A toy quadcopter of at most 110 g has two rotors that turn clockwise seen from above, and this is their propeller: 0.37 N of lift at 5,800 rpm from no more than 4.7 mN m. The datum is the top end of its shaft. The shaft ends in a hexagon, 2.5 mm across flats and 6 mm long, above a 3 mm collar, and is tapped M1.6, 3.6 mm deep, for a screw 8 mm long with a 3.2 mm head. The frame surrounds the shaft with a 6 mm hole whose top is at -4.8 mm. A motor housing 13 mm across, centred 12 mm from the axis, rises to +0.1 mm. Neighbouring rotors are 144 mm away, and a guard leaves a radius of 72 mm free at blade height. Blades will hit furniture. 200,000 a year.

Lift for little torque calls for the largest disc that fits. At 134 mm it leaves 10 mm to the next propeller and about 5 mm to the guard. Polypropylene bends when it hits furniture, and it is moulded in one piece.

Each blade's chord is 19 mm at a radius of 14 mm and 10 mm near the tip. Its angle falls from about 19 to 10 degrees, since the tip moves faster. Measured upright, thickness falls from 1.05 to 0.8 mm, and the edges stay at 0.7 mm so that the melt fills them. Square to its slope the trailing edge is about 0.6 mm at its thinnest, which polypropylene still fills from the thicker blade beside it. The blade's lowest edge passes about 2 mm over the motor housing.

A 5.2 mm stem reaches down into the frame's hole with 0.4 mm all round. Its hexagonal socket, 2.56 mm across flats and 4.8 mm deep, carries the torque. The screw clamps a 5.2 mm thick floor, so 2.8 mm of it enters the shaft, and its head is sunk in a 3.4 mm recess.

The part in FreeCAD (millimetres):

```python
"""Propeller CW. The origin is on the rotor's axis, 9.6 mm above the shaft's top end; z points up."""

import math
import FreeCAD as App
import Part
from FreeCAD import Vector

DRAFT = 0.6
HEX_AF = 2.5
BLADE_ROOT = [(0, (-6, -2.5), (6, -2.5), 1.6, 1.6), (4.7, (-6, -1.3), (7, -4.1), 1.3, 1.4),
              (9.3, (-6, -0.9), (9.4, -5.5), 1.1, 1.2), (14, (-6, -0.9), (12.1, -7), 1.4, 1.05)]
BLADE = [BLADE_ROOT[-1], (63.8, (-5.1, -1.9), (5.1, -3.7), 0.7, 0.8), (65.4, (-4.8, -1.95), (4.9, -3.65), 0.65, 0.8),
         (66.5, (-4, -2), (4.3, -3.5), 0.5, 0.8), (67, (-2.8, -2.1), (3.2, -3.2), 0.3, 0.8)]
BLADE_EDGE = 0.7  # measured upright; the melt fills it
STEM_D, STEM_LENGTH, STEM_TOP, HUB_HOLE_D, HUB_HOLE_DEPTH = 5.2, 15.2, -1.3, 3.4, 4.4
HUB_FLOOR, HUB_CLEAR_D, SOCKET_DEPTH, SOCKET_PLAY, STEM_BORE = 5.2, 1.8, 4.8, 0.06, 3.4


def tan(degrees):
    return math.tan(math.radians(degrees))


def post(d, z0, z1, draft=DRAFT):
    """A round boss, or the pin that cores a hole: d across at its tip z1, and widening toward its root z0."""
    base, way, height = Vector(0, 0, z0), Vector(0, 0, z1 - z0), abs(z1 - z0)
    if not draft:
        return Part.makeCylinder(d / 2, height, base, way)
    return Part.makeCone(d / 2 + height * tan(draft), d / 2, height, base, way)


def lead_in(d, z, way, size):
    """The chamfer at the mouth z of a bore that runs up (way 1) or down (-1) from it."""
    return Part.makeCone(d / 2 + size, d / 2, size, Vector(0, 0, z), Vector(0, 0, way))


def blade_line(row, face):
    """Points (y, z) on a blade section's back (face 1), camber line (0) or underside (-1)."""
    _, (y0, z0), (y1, z1), camber, thick = row
    return [(y0 + (y1 - y0) * u, z0 + (z1 - z0) * u + 4 * u * (1 - u) * camber
             + face * (BLADE_EDGE + (thick - BLADE_EDGE) * math.sqrt(4 * u * (1 - u))) / 2) for u in (0, 0.25, 0.5, 0.75, 1)]


def blade_lofts():
    """The section rows of a propeller's middle and of its two blades."""
    def opposite(rows):
        return [(-x, (-trail[0], trail[1]), (-lead[0], lead[1]), camber, thick) for x, lead, trail, camber, thick in rows[::-1]]

    return [(opposite(BLADE_ROOT[1:]) + BLADE_ROOT, False), (BLADE, True), (opposite(BLADE), True)]


def through(points):
    """The poles of the quartic Bezier curve that passes through five evenly spaced points."""
    weights = [(12, 0, 0, 0, 0), (-13, 48, -36, 16, -3), (26 / 3, -128 / 3, 80, -128 / 3, 26 / 3), (-3, 16, -36, 48, -13), (0, 0, 0, 0, 12)]
    return [tuple(sum(w * p[i] for w, p in zip(row, points)) / 12 for i in (0, 1)) for row in weights]


def blade_section(row):
    """The closed outline of a blade section, upright at its x."""
    x = row[0]
    back, under = blade_line(row, 1), blade_line(row, -1)

    def bezier(points):
        curve = Part.BezierCurve()
        curve.setPoles([Vector(x, y, z) for y, z in through(points)])
        return curve.toShape()

    return Part.Wire([
        bezier(back),
        Part.makeLine(Vector(x, *back[-1]), Vector(x, *under[-1])),
        bezier(under[::-1]),
        Part.makeLine(Vector(x, *under[0]), Vector(x, *back[0])),
    ])


def hub_holes():
    """The screw's recess from above, and the shaft's socket from below."""
    floor = -HUB_HOLE_DEPTH - HUB_FLOOR
    radius = (HEX_AF + SOCKET_PLAY) / 2 / math.cos(math.radians(30))
    corners = [Vector(radius * math.cos(math.radians(60 * i)), radius * math.sin(math.radians(60 * i)), floor) for i in range(6)]
    socket = Part.Face(Part.makePolygon(corners + corners[:1])).extrude(Vector(0, 0, -SOCKET_DEPTH))
    socket = socket.fuse([post(STEM_BORE, -STEM_LENGTH, floor - SOCKET_DEPTH),
                          lead_in(HEX_AF + 0.1, floor - SOCKET_DEPTH, 1, size=(STEM_BORE - HEX_AF - 0.1) / 2)])
    return post(HUB_HOLE_D, 1, -HUB_HOLE_DEPTH).fuse(post(HUB_CLEAR_D, 0, floor, draft=0)), socket


def make_propeller_cw():
    middle, *blades = [Part.makeLoft([blade_section(row) for row in rows], True, ruled, False, 8)
                       for rows, ruled in blade_lofts()]
    part = middle.fuse(blades + [post(STEM_D, STEM_TOP, -STEM_LENGTH)])
    for hole in hub_holes():
        part = part.cut(hole)
    return part


result = make_propeller_cw()
Part.show(result)
```
